Please design the shaft that links a gearmotor to a 150 mm drive wheel, so that the motor's own shaft carries torque only.

Measure inboard from the face that the wheel seats on. The wheel has a 30 mm centring recess, 4.5 deep, and four M6 screws on a 46 mm circle. Two sealed 6804 bearings (20 x 32 x 7) sit in a fixed housing, at 9 to 16 mm and 30 to 37 mm. The housing's end face is at 9 mm. The motor shaft is 12 mm in diameter, ends at 16 mm, and has a 4 x 4 x 14 key centred at 27 mm. The gearhead's boss begins at 42 mm.

The wheel load is 196 N standing and up to 400 N on a bump, acting 20 mm outboard of the face; peak torque is 10 N m. The wheel must unscrew on its own, and the bearings' inner rings must hold the shaft endways. Wet floors; 60 a year.

The motor shaft reaches through the inner bearing, so the axle has to be hollow: 20 mm outside for the bearings, 12 mm inside with a 4 mm keyway. I turn it from C45, because the wall over the keyway is only 2.2 mm, and 1.7 mm in the circlip groove, and blacken it. Blackening alone rusts on wet floors, so I oil it too, and the flange, but not its threads, is greased whenever the wheel is off.

The wheel's load bends it most at the outer bearing: 400 N x 32.5 mm = 13 N m, about 21 MPa in the hollow section with its keyway.

A 60 mm flange, 8 mm thick, takes the four M6 threads, and a 4 mm pilot centres the wheel. Behind the flange a 23 mm collar, 1 mm wide, bears on the inner ring alone and holds the flange clear of the housing. At the other end a circlip groove, 19 mm in diameter, keeps the inner bearing on. It lies inboard of the key, so no drive torque passes through it. The axle ends at 41 mm, 1 mm short of the gearhead's boss.

The model, in CadQuery:

```python
"""Axle. Hollow: it slides over the gearhead's shaft and key, and the wheel is screwed to its flange.
Origin at its inboard end, z toward the wheel: the face that the wheel seats on is at z = 41."""

import cadquery as cq

WHEEL_W = 40
TRACK = 390
WHEEL_X = (TRACK - WHEEL_W) / 2
WHEEL_PCD = 46
SWING_X = 126
SWING_T = 5
GEAR_SHAFT = 12
HOUSING_X = SWING_X + SWING_T
HOUSING_L = 35
BEARING_BORE = 20
BEARING_W = 7
BEARING_GAP = 14
BEARING_X = HOUSING_X + HOUSING_L - 2 * BEARING_W - BEARING_GAP
AXLE_X, AXLE_COLLAR, AXLE_FLANGE, AXLE_FLANGE_T, AXLE_PILOT, AXLE_PILOT_L = 134, 23, 60, 8, 30, 4
AXLE_GROOVE = (19, 1.3)


def lathe(outside, inside):
    """A round piece, from the (diameter, z) corners of its half section."""
    points = [(d / 2, z) for d, z in [*outside, *inside[::-1]]]
    return cq.Workplane("XZ").polyline(points).close().revolve(360, (0, 0, 0), (0, 1, 0))


def hole(d, length, c=0.5):
    return [(d + 2 * c, 0), (d, c), (d, length - c), (d + 2 * c, length)]


SEAT_1, SEAT_FIT, SEAT_RELIEF = BEARING_X - AXLE_X, BEARING_BORE + 0.008, BEARING_BORE - 0.03
SEAT_2, AXLE_FACE = SEAT_1 + BEARING_W + BEARING_GAP, WHEEL_X - AXLE_X
AXLE_BACK, AXLE_L, GROOVE_AT = AXLE_FACE - AXLE_FLANGE_T, AXLE_FACE + AXLE_PILOT_L, SEAT_1 - AXLE_GROOVE[1]
AXLE_OUT = [(SEAT_RELIEF - 1, 0), (SEAT_RELIEF, 0.5), (SEAT_RELIEF, GROOVE_AT), (AXLE_GROOVE[0], GROOVE_AT), (AXLE_GROOVE[0], SEAT_1),
            (SEAT_FIT, SEAT_1), (SEAT_FIT, SEAT_2 + BEARING_W), (AXLE_COLLAR, SEAT_2 + BEARING_W),
            (AXLE_COLLAR, AXLE_BACK), (AXLE_FLANGE - 1, AXLE_BACK), (AXLE_FLANGE, AXLE_BACK + 0.5), (AXLE_FLANGE, AXLE_FACE - 0.5), (AXLE_FLANGE - 1, AXLE_FACE),
            (AXLE_PILOT - 0.05, AXLE_FACE), (AXLE_PILOT - 0.05, AXLE_L - 0.5), (AXLE_PILOT - 1.05, AXLE_L)]
AXLE_KEYWAY = (4, 7.8)  # DIN 6885: width, reach from the axis

keyway = cq.Workplane("XY").box(AXLE_KEYWAY[1], AXLE_KEYWAY[0], AXLE_L, centered=(False, True, False))

result = (
    lathe(AXLE_OUT, hole(GEAR_SHAFT, AXLE_L))
    .cut(keyway)
    .copyWorkplane(cq.Workplane("XY", origin=(0, 0, AXLE_FACE)))
    .polarArray(WHEEL_PCD / 2, 45, 360, 4)
    .hole(6, AXLE_FLANGE_T)
)
```
